Two large nuts move a balance weight along two parallel screws, and only one nut is driven. This gear sits between them and makes both turn alike, or the weight would jam. Each nut has 80 teeth, module 5, 20 degrees, 120 mm long. Their axes lie 440 mm to either side of the gear's axis. A flanged bronze bush, 90.06 mm outside, is pressed into the gear and turns with it on a 60 mm axle, with a flange of 130 mm against one face. It turns at 4 rpm, a few minutes at a time, in grease. If the far nut sticks, the teeth carry 3 kN. While the rotor spins the gear stands still, but it is thrown along its axis against the bush's flange at 690 m/s². It lies in a round room of 504 mm, and may use up to 100 mm of the nuts' length. Three a year.

Centre distance and module fix the teeth: 2 x 440 / 5 - 80 = 96, a pitch diameter of 480 mm and 490 mm over the tips, 7 mm inside the room. The face is 60 mm wide. At 3 kN the teeth are hardly loaded, so C45 without hardening is enough. The width gives a steady seat on the bush, and more of it would only add thrust. As it is, the wheel weighs 82 kg and pushes with 57 kN on the flange, about 8 MPa. I leave the web solid. But with plain faces the wheel would have nothing to lift it by, and it must go upright onto its axle, in a room where 7 mm round the teeth leaves no way for a sling. So the face on the flange's side has two M16 threads, 30 mm deep, opposite each other on a 300 mm circle, to bolt on a C-hook and to pull the wheel out again. The blank is flame cut, the 90 mm bore is ground, and the teeth are hobbed with the wheel held on that bore, so they run true to it. The gaps are cut 0.3 mm wide of nominal, so that small errors in the nuts' spacing cannot bind the train.

The model, in CadQuery:

```python
"""Link wheel."""

import math
import cadquery as cq

SPUR_MODULE = 5
WHEEL_TEETH = 96
SPUR_BACKLASH = 0.3
SPUR_W = 60
WHEEL_BORE = 90
LIFT_THREAD_D, LIFT_THREAD_L = 16, 30  # two M16 for a C-hook, drawn at their full diameter
LIFT_CORE_D, LIFT_CORE_L = 14, 36
LIFT_CIRCLE_D = 300


def polar(r, degrees):
    return r * math.cos(math.radians(degrees)), r * math.sin(math.radians(degrees))


def involute(angle):
    return math.tan(angle) - angle


PRESSURE = math.radians(20)


def spur_profile(teeth):
    """Hobbed involute teeth with the root curve that the hob leaves; a gap lies on +x."""
    m, pitch_r = SPUR_MODULE, SPUR_MODULE * teeth / 2
    tip_round, half_gap = 0.2 * m, math.pi * m / 4 + SPUR_BACKLASH / 2
    sunk = 1.25 * m - tip_round
    aside = half_gap - sunk * math.tan(PRESSURE) - tip_round / math.cos(PRESSURE)
    flank = []
    for lean in (0, 25, 45, 60, 70):
        g = math.radians(lean)
        x, y = sunk * math.tan(g) + tip_round * math.sin(g), pitch_r - sunk - tip_round * math.cos(g)
        flank.append((math.hypot(x, y), math.atan2(x, y) + (aside - sunk * math.tan(g)) / pitch_r))
    start = flank[-1][0]
    for k in range(1, 6):
        r = start + (pitch_r + m - start) * k / 5
        flank.append((r, half_gap / pitch_r - involute(PRESSURE) + involute(math.acos(pitch_r * math.cos(PRESSURE) / r))))
    step = 360 / teeth
    gear = cq.Workplane("XY")
    for k in range(teeth):
        rise = [polar(r, k * step + math.degrees(a)) for r, a in flank]
        fall = [polar(r, (k + 1) * step - math.degrees(a)) for r, a in flank[::-1]]
        if k > 0:
            gear = gear.lineTo(*rise[0])
        gear = (
            gear.spline(rise)
            .threePointArc(polar(pitch_r + m, (k + 0.5) * step), fall[0])
            .spline(fall)
        )
    return gear.close()


def make_link_wheel():
    return (
        spur_profile(WHEEL_TEETH)
        .extrude(SPUR_W)
        .faces("<Z")  # from z = 0, the face on the side of the bush's flange
        .workplane(origin=(0, 0, 0))
        .hole(WHEEL_BORE)
        .pushPoints([polar(LIFT_CIRCLE_D / 2, angle) for angle in (0, 180)])
        .hole(LIFT_THREAD_D, LIFT_THREAD_L)
        .pushPoints([polar(LIFT_CIRCLE_D / 2, angle) for angle in (0, 180)])
        .hole(LIFT_CORE_D, LIFT_CORE_L)
    )


result = make_link_wheel()
```
